Two 80 x 80 x 38 mm fans blow air backwards over a server's processors, and they need a wall to hold them. Their outlet faces lie against the front of the wall. Their centres are at x ±40.5 mm from the server's middle and 43 mm above its underside, with screw holes on a 71.5 mm square for 4.8 mm self-tapping screws. The wall stands on a steel floor whose top is at 1.2 mm and which may be pierced. A cover closes the space at 87 mm. To the right, a sheet wall stands at x 93 from 22 mm upward; below that there is room to x ±105. The motherboard starts 17 mm behind the fans' outlet faces. Each fan weighs 190 g and can build up 600 Pa, which pushes the wall forwards. We make 3,000 servers a year, with one wall in each.

At 600 Pa the pressure on a wall of 160 x 84 mm is about 8 N, acting 42 mm above the floor. A flat plate held only along its bottom edge would rock, so I fold a wing forward at each side. The wings are 36 mm long, reach 50 mm up and pass 1.5 mm outside the fans. Each ends in a foot turned outward with two rivet holes. Tipping about the feet's front ends pulls each rear rivet with at most 8 x 42 / 27 / 2 = 6 N.

The feet reach x ±96, which works because they lie flat on the floor, below the neighbouring wall.

The openings are 76 mm across, which leaves 5 mm of sheet between them. The 5 mm screw holes clear the self-tapping screws, which bite into the fan frames. The wall is 0.91 mm galvanised steel, laser cut and folded, since the outline is plain and needs no forming tools.

The model, in FreeCAD:

```python
"""Centre fan wall."""

import FreeCAD as App
import Part
from FreeCAD import Vector

T = 0.91
T_TUB = 1.21
CLEAR = 3.4
TOP = 86
FLOOR = T_TUB
UNDER = TOP - T
FAN = (80, 38, 71.5, 4.3)
FAN_Z = 43
CENTRE_X = (-40.5, 40.5)
TAB_L = 14
WING_X = 82
WING_L = 36
WING_TOP = 50

WING_RIVETS = [(s * (WING_X + 8), -y) for s in (-1, 1) for y in (9, WING_L - 6)]


def prism(points, direction):
    return Part.Face(Part.makePolygon(points + points[:1])).extrude(direction)


def fillet_at(body, radius, midpoints):
    edges = [
        e for e in body.Edges
        if any((e.CenterOfMass - p).Length < 1e-4 for p in midpoints)
    ]
    return body.makeFillet(radius, edges)


def fan_seat(body, centres, fan, opening, screw):
    half = fan[2] / 2
    holes = []
    for x, z in centres:
        holes.append(Part.makeCylinder(opening / 2, T, Vector(x, 0, z), Vector(0, 1, 0)))
        for dx in (-half, half):
            for dz in (-half, half):
                holes.append(
                    Part.makeCylinder(screw / 2, T, Vector(x + dx, 0, z + dz), Vector(0, 1, 0))
                )
    return body.cut(holes)


panel = Part.makeBox(160, T, UNDER - FLOOR, Vector(-80, 0, FLOOR))
head = Part.makeBox(
    2 * (WING_X + T), T, UNDER - WING_TOP - 4, Vector(-WING_X - T, 0, WING_TOP + 4)
)

# Panel and side wings, bent from one sheet
wings = prism(
    [
        Vector(x, y, FLOOR + 4)
        for x, y in (
            (-WING_X, -WING_L),
            (-WING_X, 0),
            (WING_X, 0),
            (WING_X, -WING_L),
            (WING_X + T, -WING_L),
            (WING_X + T, T),
            (-WING_X - T, T),
            (-WING_X - T, -WING_L),
        )
    ],
    Vector(0, 0, WING_TOP - FLOOR - 4),
)
wing_mid = (FLOOR + 4 + WING_TOP) / 2
wings = fillet_at(wings, T, [Vector(s * WING_X, 0, wing_mid) for s in (-1, 1)])
wings = fillet_at(wings, 2 * T, [Vector(s * (WING_X + T), T, wing_mid) for s in (-1, 1)])

# Wing with its floor tab
tab_mid = -(WING_L + 4) / 2
tab = prism(
    [
        Vector(x, -4, z)
        for x, z in (
            (WING_X, WING_TOP),
            (WING_X, FLOOR),
            (WING_X + TAB_L, FLOOR),
            (WING_X + TAB_L, FLOOR + T),
            (WING_X + T, FLOOR + T),
            (WING_X + T, WING_TOP),
        )
    ],
    Vector(0, -(WING_L - 4), 0),
)
tab = fillet_at(tab, T, [Vector(WING_X + T, tab_mid, FLOOR + T)])
tab = fillet_at(tab, 2 * T, [Vector(WING_X, tab_mid, FLOOR)])

wall = panel.fuse(head).fuse(wings).fuse(tab)
wall = wall.fuse(tab.mirror(Vector(0, 0, 0), Vector(1, 0, 0))).removeSplitter()
wall = wall.cut([Part.makeCylinder(CLEAR / 2, 5, Vector(x, y, 0)) for x, y in WING_RIVETS])
wall = fan_seat(wall, [(x, FAN_Z) for x in CENTRE_X], FAN, 76, 5)

result = wall.removeSplitter()
Part.show(result)
```
